An air cylinder hangs from the front of a sheet-metal body and rocks through about 11° as it works. This piece is the pivot it hangs on.

- Body: 4 mm steel sheet with an 11 mm hole, reachable from both sides.
- Cylinder eye: 12 mm bore, 20 mm wide, its middle 24 mm in front of the sheet's outer face. It must turn freely without wandering along the pivot.
- Load: up to 630 N, up or down, at the eye's middle, reversing several times a minute.
- The cylinder must come off for service.
- Moulding-shop air with oil mist. Quantity: 300 a year.

The load stands 24 mm off a thin sheet, so 15 N m has to go into the sheet without rocking. A shoulder 20 mm across, 19 mm inside its chamfer, bears on it, and an M8 screw through the whole stud clamps it there. With 1.6 kN on the screw the shoulder would already tip about its edge. To keep its whole ring, 19 mm outside and 11 mm inside, closed on the sheet, the lever is only (19² + 11²) / (8 × 19) = 3.17 mm, so the screw must pull with 15.1 N m / 3.17 mm = 4.8 kN, which an M8 does easily.

All diameters share one axis, so it is turned from C45. A spigot of 11 mm centres it in the hole; at 3.5 mm long it stays inside the 4 mm sheet, and the nut's washer clamps sheet, not spigot. The shoulder is 13.8 mm long and the 12 mm pin 20.4 mm, which gives the eye 0.4 mm of end play under the front washer. At the pin's root, with an 8.2 mm bore, bending is about 49 MPa.

CAD program (build123d, mm):

```python
"""Pivot stud."""

from build123d import *

EDGE = 0.5  # chamfer on edges
PLAY = 0.04  # comes off the pin, on which the eye turns, and off the spigot
FRAME_FRONT = -28
CYLINDER_Y = -52
PIN_D, PIN_BORE, PIN_L = 12, 8.2, 20
STUD_BOSS_D = 20
STUD_SPIGOT_D = 11
STUD_SPIGOT_L = 3.5


def turned(profile, mode=Mode.ADD):
    """Revolves a half section of (diameter, z) points about Z."""
    with BuildSketch(Plane.XZ) as half:
        Polygon(*counterclockwise([(d / 2, z) for d, z in profile]), align=None)
    revolve(half.sketch, Axis.Z, mode=mode)


def counterclockwise(points):
    area = sum(a[0] * b[1] - b[0] * a[1] for a, b in zip(points, points[1:] + points[:1]))
    return points if area > 0 else points[::-1]


STUD_BOSS_L = FRAME_FRONT - CYLINDER_Y - PIN_L / 2 - 0.2
STUD_PROFILE = [(PIN_BORE, -STUD_SPIGOT_L), (STUD_SPIGOT_D - PLAY - 1, -STUD_SPIGOT_L), (STUD_SPIGOT_D - PLAY, EDGE - STUD_SPIGOT_L), (STUD_SPIGOT_D - PLAY, 0), (STUD_BOSS_D - 1, 0),
                (STUD_BOSS_D, EDGE), (STUD_BOSS_D, STUD_BOSS_L - EDGE), (STUD_BOSS_D - 1, STUD_BOSS_L), (PIN_D - PLAY, STUD_BOSS_L),
                (PIN_D - PLAY, STUD_BOSS_L + PIN_L + 0.4 - EDGE), (PIN_D - PLAY - 1, STUD_BOSS_L + PIN_L + 0.4), (PIN_BORE, STUD_BOSS_L + PIN_L + 0.4)]

with BuildPart() as stud:
    turned(STUD_PROFILE)

result = stud.part
```
